Background: a chair's seat frame has a front and a rear cross tube, 30 mm high, whose facing sides are 260 mm apart. Two lengthwise members join them, and each also holds one of the posts by which the lift carries the seat.

Requirements:
- The post is a 6 mm plate lying flat against the member's outer side. Two M8 bolts go through it at mid-height, 100 mm ahead of and behind the member's middle.
- Each bolt runs in a steel sleeve, 16 mm outside, that enters from the inner side and bears against the inside of the outer wall.
- With a heavy patient on the seat's front edge, the bolts load the member with 3.4 kN each, one up and one down.
- The seat board lies on the cross tubes, so nothing may stand above them.
- Quantity: 1,200 a year.

A 30 x 30 x 2 mm box section matches the cross tubes' height and gives the post a flat side. It is S355, sawn to 260 mm and welded between the tubes.

The two bolt forces make a couple of 3.4 kN x 200 mm, which the ends resist with 2.6 kN each. At a bolt, 30 mm from the end, that is 78 Nm. With the holes taken off, the section modulus is about 1,800 mm³: 43 MPa.

Clamping straight across a hollow section would squeeze its walls together. So the outer wall has only a 9 mm hole for the bolt, while the inner wall is opened to 16.5 mm for the sleeve. The sleeve then presses on the outer wall, and the bolt clamps post, wall and sleeve solidly. All holes lie on the middle line, where vertical bending is least. They are drilled in a jig before welding. Inner holes of only 16 mm would leave the 16 mm sleeves no play, and a sleeve slightly over size wouldn't go in; the extra 0.5 mm lets it.

CAD program (CadQuery, mm):

```python
"""Seat rail, laid on its side: z points outward, to the post, and the lower wall is the inner one."""

import cadquery as cq

TUBE_CORNER = 1.5
SEAT_TUBE = (50, 30, 2.5)
SLIM_TUBE = (30, 30, 2)
CLEAR = {4: 4.4, 4.8: 5.5, 6: 6.6, 8: 9, 10: 10.5}
POST_SLEEVE = (16, 3.5, 32)
SLEEVE_PLAY = 0.5  # of a sleeve in its hole
POST_BOLTS = (5, 205)
SEAT_CROSS_X = (-50, 260)
SEAT_RAIL_LENGTH = SEAT_CROSS_X[1] - SEAT_CROSS_X[0] - SEAT_TUBE[0]


def box_tube(section, length, through=(), under=()):
    """Along x, about its middle. Holes are (diameter, x, y): through both walls, or the lower only."""
    width, height, wall = section
    corner = TUBE_CORNER * wall
    bore = (
        cq.Workplane("XY")
        .box(length, width - 2 * wall, height - 2 * wall)
        .edges("|X")
        .fillet(corner - wall)
    )
    tube = cq.Workplane("XY").box(length, width, height).edges("|X").fillet(corner).cut(bore)
    for d, x, y in through:
        tube = tube.cut(cq.Workplane("XY").center(x, y).circle(d / 2).extrude(height, both=True))
    for d, x, y in under:
        tube = tube.cut(cq.Workplane("XY").center(x, y).circle(d / 2).extrude(-height))
    return tube


result = box_tube(
    SLIM_TUBE,
    SEAT_RAIL_LENGTH,
    *[[(d, x - sum(SEAT_CROSS_X) / 2, 0) for x in POST_BOLTS] for d in (CLEAR[8], POST_SLEEVE[0] + SLEEVE_PLAY)],
)
```
